Two of these a year, one behind the other, fill a 128 mm long bay amidships in a vehicle that dives to 1,500 m, and give it lift. Heights are from the top of the lower rails. The upper rails' inner faces stand at ±107 mm and their tops at 325, with slots 8.2 mm wide and 8.5 mm deep at height 310. An aluminium plate screwed across their tops carries the modem, and keeps these two rails apart in frost. A drop weight 150 mm wide hangs in the bay up to height 62 and must fall freely. Its release and bracket above it are up to 70 mm wide and reach 114. Cables run lengthwise within 45 mm of the centreline, from height 240 up. At -20 °C the plastic frame brings upper and lower rails 1.9 mm closer together. The blocks slide in from aft before the bay is closed.

The rails approach each other in frost and syntactic foam does not give, so the block may be held at one level only. It hangs by two 7.8 mm tongues in the upper rails' slots, with 0.4 mm of play. The foot is drawn 2 mm above the lower rails, and hangs at 1.8 mm once the tongues rest in their slots. If the rails come the full 1.9 mm closer, they lift the block by 0.1 mm at most, and the play takes that up. No screws are needed.

The foam is the 385 kg/m³ grade, which bears the depth. Each slab is 63.8 mm thick, so two fill the bay with 0.4 mm to spare, and a cutter can go right through.

A channel 100 mm wide, open at the top, takes the cables. Underneath, a well 160 mm wide leaves the drop weight 5 mm a side, and a narrower one of 90 mm clears the release. What remains is about 2.8 litres, or 1.8 kg of lift. The round reliefs above and below each tongue are the cutter's run-out.

CAD program (CadQuery, mm):

```python
"""Core foam."""

import cadquery as cq

BOTTOM = 10
WINDOW_R = 20
RAIL_30 = (30, 8.2, 2.5, 8.25, 5, 8.5, 4.75, 6.8)
RAIL = RAIL_30[0]
UPPER_RAIL, LOWER_RAIL = (122, 350), (95, BOTTOM + RAIL / 2)
UPPER_RAIL_TOP, LOWER_RAIL_TOP = UPPER_RAIL[1] + RAIL / 2, LOWER_RAIL[1] + RAIL / 2
FOAM_GAP = 0.5
COLD_GAP = 2  # under the block's foot: the plastic frame shrinks into it in the frost
TONGUE_RUN_OUT = 22
BELLY_TONGUE = (5, 7.8)
CORE_SLICE, CORE_CHANNEL, CORE_WELLS = 63.8, (100, 275), ((160, 112), (90, 164))  # round the drop weight, and round its release
STANDING = (True, True, False)


def rounded(w, h, r, t, y=0):
    return cq.Workplane("XY", origin=(0, y, 0)).box(w, h, t, centered=STANDING).edges("|Z").fillet(r)


CORE_HALF, CORE_FOOT = UPPER_RAIL[0] - RAIL / 2 - FOAM_GAP, LOWER_RAIL_TOP + COLD_GAP


def hanging_tongues(foam, t):
    """The block hangs in the upper rails' inner slots, with a gap for the frost under its foot."""
    half, thick, level = CORE_HALF + RAIL_30[5], BELLY_TONGUE[1], UPPER_RAIL[1]
    plane = cq.Workplane("XY", origin=(0, level, 0))
    tongues = plane.box(2 * half, thick, t, centered=STANDING)
    run_outs = (
        plane.rect(2 * CORE_HALF, thick + TONGUE_RUN_OUT, forConstruction=True)
        .vertices()
        .circle(TONGUE_RUN_OUT / 2)
        .extrude(t)
    )
    return foam.union(tongues).cut(run_outs)


def make_core_foam():
    """Fills the room under the modem; the cables pass in its channel, and the drop weight hangs in its well.
    x runs across the vehicle, y up and z aft; the top of the lower rails is y = 40."""
    w, floor = CORE_CHANNEL
    foam = cq.Workplane("XY", origin=(0, CORE_FOOT, 0)).box(
        2 * CORE_HALF, UPPER_RAIL_TOP - FOAM_GAP - CORE_FOOT, CORE_SLICE, centered=(True, False, False)
    )
    foam = hanging_tongues(foam, CORE_SLICE)
    foam = foam.cut(rounded(w, 2 * (UPPER_RAIL_TOP - floor), WINDOW_R, CORE_SLICE, UPPER_RAIL_TOP))
    for wide, roof in CORE_WELLS:
        foam = foam.cut(rounded(wide, 2 * roof, 11, CORE_SLICE))
    return foam


result = make_core_foam()
```
